Rain must stay out of the joystick pod on a wheelchair's armrest. The joint to seal is between the moulded shell and its flat lid, which five small screws pull down.

The shell's rim has an upright lip round the outside. Inside the lip the outline is 150 × 48 mm, with corner radii of 6 mm at the rear and 21 mm at the front. Within it lies a flat ledge, 2 mm wide all round. With the lid down on the lip, 1.45 mm of height is left above the ledge. The lid's screws stand further in.

The lid is only 2.5 mm thick, so the seal mustn't bow it. The pod is opened for repairs now and then.

The lid is thin and the screws are far apart, so the seal has to be soft. Closed-cell foam needs little force and, unlike open foam, doesn't soak up water.

The sheet is 2 mm thick and is pressed to 1.45 mm, a squeeze of 27%. The lip stops the lid there, so over-tightening can't crush it. At roughly 50 kPa over some 700 mm² of ledge the lid sees about 35 N, or 7 N a screw.

The ring is 149.8 × 47.8 mm outside, which leaves 0.1 mm to the lip, so it drops in without folding. It is 2.3 mm wide and overhangs the ledge by 0.4 mm inside, so the ledge is covered even if the ring sits a little off. A flat ring like this is simply cut from sheet.

CAD program (build123d, mm):

```python
"""Pod gasket. x runs rearward from the armrest's pivot, so the ring lies at negative x; z runs up from the shell's ledge."""

from build123d import *

SEAL_FREE = 2
POD_REAR = -324
POD_TIP = -476
POD_W = 50
POD_EDGE = 6
POD_LIP, POD_SIDE = 1, 3  # the lid's gasket lies on the side wall, inside its lip


def rounded(*corners):
    """A face through corners (x, y) or (x, y, radius)."""
    with BuildSketch() as face:
        Polygon(*[c[:2] for c in corners], align=None)
        for corner in corners:
            if len(corner) > 2:
                fillet(face.vertices().sort_by_distance((*corner[:2], 0))[0], corner[2])
    return face.sketch


def along_z(sketch, z0, z1, mode=Mode.ADD):
    extrude(Plane.XY.offset(z0) * sketch, amount=z1 - z0, dir=(0, 0, 1), mode=mode)


def mirrored(half):
    """The corners of a symmetrical outline, from those on one side of its middle line."""
    return [*half, *[(p[0], -p[1], *p[2:]) for p in reversed(half)]]


def pod_plan(inset):
    half = POD_W / 2 - inset
    return rounded(*mirrored([(POD_REAR - inset, half, POD_EDGE + 1 - inset), (POD_TIP + inset, half, 22 - inset)]))


sketch = pod_plan(POD_LIP + 0.1) - pod_plan(POD_SIDE + 0.4)
thickness = SEAL_FREE

with BuildPart() as piece:
    along_z(sketch, 0, thickness)

result = piece.part
```
